In one tier of a battery core, four cells in parallel must be joined on one face and handed over to a lead that runs to the next tier. Seen from the cells, their centres lie 32.8 mm from the core's axis, at 234, 270, 306 and 342° from the top. Some copies meet positive terminals only 8 mm across. Round each of these a card ring, 11 mm inside, 17.6 mm outside and 0.2 mm thick, lies level with the terminal and insulates the can's rim, which is the cell's negative pole. The lead, 4 mm thick, lies in a lane between the outer cells at 288°; the lane is 6.6 mm wide and its floor is 38.8 mm from the axis. A conductor at another voltage fills the middle out to 18 mm. The group delivers 20 A. The joint to the cells is made by spot welding, and the cells are clamped elsewhere, so it bears no load. Each pack has two: 60,000 a year.

I use a curved band of 0.3 mm steel strip with a nickel finish, stamped in a progressive die that also folds the tab. Steel welds readily to the cells' steel cans, at the cost of more resistance than pure nickel.

The band is 12 mm wide. The tab leaves at 288°, halfway along, so only two cells feed each half: 10 A through 3.6 mm², or 2.8 A/mm². An end tab would put 15 A through the last stretch.

Over each cell a 6 x 1 mm slit runs along the band. With one electrode on either side of it, more of the weld current goes down through the cell's terminal, as the way across the strip is longer; some still flows round the slit's ends. The tab is 6 mm wide, to fit the lane, and is folded down 7.5 mm to give the lead a flat to be soldered on. It takes the full 20 A, 11 A/mm², so its path is kept short.

CAD program (CadQuery, mm):

```python
"""Jumper link. The origin is on the core's axis, in the face of the cells, which lie on the +Z side; +Y is the top, and angles run clockwise seen from the cells."""

from math import cos, radians, sin
import cadquery as cq

OUTER_R = 32.8
ARC_AT = (18, 54, 90, 126)
LEFT_AT = tuple(360 - angle for angle in ARC_AT[::-1])
LINK_T = 0.3
LINK_W = 12
LINK_R = 30.6
TAB_W, TAB_L, TAB_R = 6, 7.5, 39.1  # solder tabs, folded into the lanes between the outer cells
TAB_AT = -72


def polar(r, angle):
    return r * sin(radians(angle)), r * cos(radians(angle))


def link_outline():
    """A band over outer cells."""
    start, end = LEFT_AT[0], LEFT_AT[-1]
    middle = (start + end) / 2
    inner, outer = LINK_R - LINK_W / 2, LINK_R + LINK_W / 2
    return (
        cq.Workplane("XY")
        .moveTo(*polar(outer, start))
        .threePointArc(polar(outer, middle), polar(outer, end))
        .tangentArcPoint(polar(inner, end), relative=False)
        .threePointArc(polar(inner, middle), polar(inner, start))
        .tangentArcPoint(polar(outer, start), relative=False)
        .close()
    )


strip = link_outline().extrude(-LINK_T)

# Slits steer the weld current.
for angle in LEFT_AT:
    slit = cq.Workplane("XY").center(*polar(OUTER_R, angle)).slot2D(6, 1, -angle).extrude(-LINK_T)
    strip = strip.cut(slit)

# The tab's section, x outwards and y toward the cells, with a bend of 1.5 * LINK_T at mid-thickness
tab_plane = cq.Plane(origin=(0, 0, 0), xDir=(*polar(1, TAB_AT), 0), normal=(*polar(1, TAB_AT + 90), 0))
tab = (
    cq.Workplane(tab_plane)
    .moveTo(LINK_R, -LINK_T)
    .lineTo(TAB_R - LINK_T, -LINK_T)
    .tangentArcPoint((TAB_R + LINK_T, LINK_T), relative=False)
    .lineTo(TAB_R + LINK_T, TAB_L)
    .lineTo(TAB_R, TAB_L)
    .lineTo(TAB_R, LINK_T)
    .tangentArcPoint((TAB_R - LINK_T, 0), relative=False)
    .lineTo(LINK_R, 0)
    .close()
    .extrude(TAB_W / 2, both=True)
)

result = strip.union(tab)
```
